Design the axle for a setting wheel in a pipette; it must also let the assembler move the wheel's centre up or down by as much as 0.5 mm and then fix it for good. Taking the floor of the rear shell's bearing as datum, that bearing is a 4.5 mm bore about 6 mm deep, the wheel (4 mm thick, bore 5.8 mm) lies 6.6 to 10.6 mm in front, and the front shell has a 5.5 mm bore from 12.2 mm on, with its outer face at 16.9 mm. Both bores lie 0.5 mm to one side of the wheel's nominal centre. The wheel pulls sideways with up to 8 N and is pushed forward with about as much. Setting is done from the front, and fixing from behind through a 2.5 mm hole in the floor, 2.2 mm thick. Yearly need: 20,000.

The offset of the bores suggests an eccentric: turn the axle in its bearings and the wheel's centre swings 0.5 mm up or down. No slide or shim is needed.

- The middle, 5.6 to 5.7 mm across, carries the wheel. It lies 0.5 mm off the two journals, which are 4.4 and 5.3 mm at their small ends.
- A flange 9 mm across and 1.3 mm thick sits in front of the wheel and holds it against the forward push.
- The front end has a hexagon socket 7.5 mm deep for a 2.5 mm key. It stops 0.4 mm behind the shell's outer face, so a panel can cover it.
- A blind pilot hole in the rear end takes a 2.2 mm thread-forming screw, which draws the axle onto the bearing's floor and clamps it.

It is moulded in PBT-GF30, which is stiff and holds the screw's thread. All diameters taper by 0.6° a side for release.

The part in build123d (millimetres):

```python
"""Wheel axle. An eccentric: turned with a 2.5 hexagon key, it shifts the wheel's centre up or down.
A screw from behind clamps it, and its flange holds the wheel in the rear shell.
y runs to the rear. While the part is built, the bearing's floor lies at y = 2.3; the finished part has its origin
at the wheel's nominal centre, on the wheel's front face, and the floor at y = 10.6."""

from math import radians, tan
from build123d import *

DRAFT = 0.6
PLAY = 0.2
SLOPE = tan(radians(DRAFT))
SNUG = 0.05
FRONT = -15.5
SCREW_FLOOR = 2.3
PILOT = 1.85
PANEL_SUNK = 0.9
WHEEL_Z = 168.5
WHEEL_Y = (-8.3, -4.3)
AXLE, AXLE_FLANGE, JOURNALS, THROW, WHEEL_SEAT = 5.8, 9, (5.4, 4.4), 0.5, -3.95
PANEL_BED = FRONT + PANEL_SUNK


def depth(y):
    """The sketch plane (x, z) at y; it faces the front."""
    return Plane.XZ.offset(-y)


def about(part, y, z):
    """The piece with its own origin at this place of the handle."""
    return Part([Pos(0, -y, -z) * part.solid()])


def boss(x, z, d, top, root):
    """A round boss or hole, d across at y = top, which grows by the draft toward y = root."""
    high = abs(root - top)
    return Solid.make_cone(d / 2, d / 2 + high * SLOPE, high, Plane((x, top, z), z_dir=(0, root - top, 0)))


shoulder, end = WHEEL_Y[0] - SNUG, PANEL_BED + 0.4
with BuildPart() as part:
    add([boss(THROW, WHEEL_Z, JOURNALS[0] - 0.1, end, shoulder), boss(0, WHEEL_Z, AXLE_FLANGE, shoulder - 1.3, shoulder),
         boss(0, WHEEL_Z, AXLE - PLAY, WHEEL_SEAT - PLAY, shoulder), boss(THROW, WHEEL_Z, JOURNALS[1], SCREW_FLOOR, WHEEL_SEAT - PLAY)])
    add(boss(THROW, WHEEL_Z, PILOT - 0.05, -4.5, SCREW_FLOOR), mode=Mode.SUBTRACT)
    with BuildSketch(depth(end)):
        with Locations((THROW, WHEEL_Z)):
            RegularPolygon(1.35, 6, major_radius=False)
    extrude(amount=-7.5, taper=DRAFT, mode=Mode.SUBTRACT)

result = about(part.part, WHEEL_Y[0], WHEEL_Z)
```
